Design the support for a patient's foot on a leg exerciser. It hangs on a flat metal stirrup and can be turned and clamped by hand. Datum: the pivot axis where it meets the stirrup's face; y toward the toes, z toward the foot.

- Stirrup face: flat, x = −91 to 91, y = −10 to 52
- Pivot: 8 mm sleeve at y = 0. Clamp: M6 stud at y = 37, in a curved slot that allows 30° each way
- Both studs are held by a steel strip inside the part, 25 mm wide, 2 thick, y = −12.5 to 49.5, underside at z = 5.8
- A 5 mm quilted sole pad lies in the part, with its underside at z = 13
- Straps pass round the back at y = 58 (25 wide) and y = 132 (50 wide)
- Load: 200 N pressed on at y = 132
- Must cradle the heel; disinfectant, van transport
- 1,500 a year

The part has to be a stiff tray with a heel cup, and survive knocks and disinfectant. I mould it in glass-filled PA6 with a 3 mm wall, 106 mm wide and 222 mm long.

The rim stands 17 mm above the stirrup's face at the toe and rises to 46 mm round the heel, so the foot is held there but easy to lay in.

A push at the toe tips the plate over the stirrup. A fan of five ribs and an arc, 45 mm in radius from the pivot, gives it a wide footing. The pivot stud then takes 200 x (132 − 45) / 45 = 387 N. The arc stays on the stirrup's face at every turn up to 30°.

Inside, a shallow seat at z = 5.8 takes the steel strip, which spreads the studs' pull over the floor. Four lengthwise ribs reach z = 13 and carry the pad. The bores are 8.2 and 6.5 mm. Three shallow grooves run up the back and over the toe.

The model, in build123d:

```python
"""Footplate."""

import functools
import math
from build123d import *

WALL = 3
STUD_CLEAR = 6.5
STIRRUP_T = 4
SOLE_KNOB = 37
SOLE_PIN_D = 8
SOLE_PIN_L = 10
SOLE_PLAY = 0.2
BACKING_W = 25
FAN_R, FAN_T, FAN_STEP = 45, 2, 25  # a fan of ribs on the footplate's back bears on the stirrup
PLATE_GROOVES, PLATE_GROOVE_FROM, PLATE_GROOVE_W, PLATE_GROOVE_DEEP = (-36.5, 0, 36.5), 50, 2.4, 0.8
PLATE_PLAN = [(53, -33, 35), (53, 189, 14)]  # x, y from the pin, corner radius
PLATE_BACK = 3
PLATE_RIM = 17
PLATE_CUP = 46
PAD_Y = 13


def tan(degrees):
    return math.tan(math.radians(degrees))


def whole(half):
    """A symmetric outline from its right half, which runs anticlockwise."""
    return [*half, *[(-x, y, r) for x, y, r in reversed(half) if x]]


def route(corners, inset=0, closed=True):
    """Lines and tangent arcs along corners (x, y, radius), moved to their left by inset."""
    points, ends, arcs = [Vector(c[0], c[1]) for c in corners], [], []
    for k, p in enumerate(points):
        before, after = (p - points[k - 1]).normalized(), (points[(k + 1) % len(points)] - p).normalized()
        if not closed:
            before, after = after if k == 0 else before, before if k == len(points) - 1 else after
        bend = math.atan2(before.cross(after).Z, before.dot(after))
        inward = Vector(0, 0, 1).cross(before + after).normalized()
        p = p + inward * (inset / math.cos(bend / 2))
        radius = corners[k][2] - math.copysign(1, bend) * inset if corners[k][2] else 0
        run = max(radius, 0) * abs(math.tan(bend / 2))
        ends.append((p - before * run, p + after * run))
        arcs.append([Edge.make_tangent_arc(ends[k][0], before, ends[k][1])] if run > 1e-6 else [])
    edges = []
    for k in range(len(points) - (not closed)):
        edges += [*arcs[k], Edge.make_line(ends[k][1], ends[(k + 1) % len(points)][0])]
    return Wire(edges)


def plan(corners, inset=0):
    return Face(route(corners, inset))


def slab(face, start, end, plane=Plane.XY):
    """A face drawn on a plane, from start to end along its normal."""
    return Solid.extrude(plane.offset(start) * face, plane.z_dir * (end - start))


def tapered(corners, start, end, draft, inset=0, plane=Plane.XY):
    """An outline that narrows by its draft from start to end."""
    return Solid.make_loft([plane.offset(start) * route(corners, inset), plane.offset(end) * route(corners, inset + abs(end - start) * tan(draft))], True)


def peg(x, y, start, end, d, draft=1, plane=Plane.XY):
    """A round boss or core pin, d across at start and narrower toward end."""
    seat = Plane(plane.from_local_coords((x, y, start)), x_dir=plane.x_dir, z_dir=plane.z_dir * math.copysign(1, end - start))
    if not draft:
        return Solid.make_cylinder(d / 2, abs(end - start), seat)
    return Solid.make_cone(d / 2, d / 2 - abs(end - start) * tan(draft), abs(end - start), seat)


def roof(top, inset):
    """The room above a top face, given by two points (y, z) or by its crown and radius."""
    if isinstance(top[1], tuple):
        (y0, z0), (y1, z1) = top
        return slab(plan([(-999, -999, 0), (999, -999, 0), (999, 999, 0), (-999, 999, 0)]), -inset, 400, Plane((0, y0, z0), x_dir=(1, 0, 0), z_dir=(0, z0 - z1, y1 - y0)))
    (y, z), radius = top
    return Solid.make_box(600, 500, 300, Plane((-300, y - 250, z - 100))).cut(peg(y, z - radius, -400, 400, 2 * (radius - inset), 0, Plane.YZ)).solid()


def hood(corners, seam, top, draft, edge, inset):
    """A drafted body from the seam to a flat, sloping or crowned top, with a rounded edge."""
    if isinstance(top, tuple):
        body = tapered(corners, seam, seam + 56, draft, inset).cut(roof(top, inset)).solid()
    else:
        body = tapered(corners, seam, top - math.copysign(inset, top - seam), draft, inset)
    rim = [e for e in body.edges() if min(abs((e @ t).Z - seam) for t in (0, 1)) > 0.01]
    return body.fillet(edge - inset, rim) if edge > inset else body


PLATE_RIM_LINE = [(-60, PLATE_CUP, 0), (20, PLATE_CUP, 15), (50, PLATE_RIM, 15), (220, PLATE_RIM, 0)]
PLATE_BORES = [(0, SOLE_PIN_D + 0.2), (SOLE_KNOB, STUD_CLEAR)]  # y, hole
BACKING_Z = SOLE_PIN_L - STIRRUP_T - SOLE_PLAY


@functools.cache
def footplate_skin(inset):
    return hood(whole(PLATE_PLAN), PLATE_CUP + 5, PLATE_BACK, 1, 11, inset)


def beyond_rim():
    return slab(plan([*PLATE_RIM_LINE, (220, 90, 0), (-60, 90, 0)]), -90, 90, Plane.YZ)


def plate_fan():
    """Five spokes from the pin and the arc that joins their ends. It lies on the stirrup at every turn of the foot."""
    root, half, lean = PLATE_BACK + 0.5, FAN_T / 2, 0.15
    spoke = tapered(whole([(half, SOLE_PIN_D / 2 + 1.5, 0), (half, FAN_R + 0.2, 0)]), root, 0, 1.5, -lean)
    section = Face(Wire.make_polygon([(0, FAN_R - FAN_T, 0), (0, FAN_R, 0), (0, FAN_R + lean, root), (0, FAN_R - FAN_T - lean, root)]))
    return [Rot(0, 0, -2 * FAN_STEP) * Solid.revolve(section, 4 * FAN_STEP, Axis.Z), *[Rot(0, 0, k * FAN_STEP) * spoke for k in range(-2, 3)]]


def plate_grooves():
    """Lines up the back and over the toe."""
    toe, half = PLATE_PLAN[-1][1] + 1, PLATE_GROOVE_W / 2
    strips = [Pos(x, 0) * tapered(whole([(half, PLATE_GROOVE_FROM, 0), (half, toe, 0)]), PLATE_BACK - 1, PLATE_RIM + 1, 2) for x in PLATE_GROOVES]
    return [strip.cut(footplate_skin(PLATE_GROOVE_DEEP)).solid() for strip in strips]


BACKING_PLAN = whole([(BACKING_W / 2, y, 8) for y in (-BACKING_W / 2, SOLE_KNOB + BACKING_W / 2)])

floor = PLATE_BACK + WALL
with BuildPart() as plate:
    add(footplate_skin(0))
    add([footplate_skin(WALL), beyond_rim()], mode=Mode.SUBTRACT)
    add([tapered([(x - 1, -12, 0), (x + 1, -12, 0), (x + 1, 174, 0), (x - 1, 174, 0)], floor - 0.5, PAD_Y, 1) for x in (-34, -14, 14, 34)])  # ribs under the sole pad
    add([*plate_fan(), *[peg(0, y, PLATE_BACK + 1, 0, d + 2 * WALL, 2) for y, d in PLATE_BORES]])
    add([*plate_grooves(), *[peg(0, y, 0, floor, d, 0) for y, d in PLATE_BORES]], mode=Mode.SUBTRACT)
    add(tapered(BACKING_PLAN, floor + 0.5, BACKING_Z, 5, -0.3), mode=Mode.SUBTRACT)  # the backing's seat

result = plate.part
```
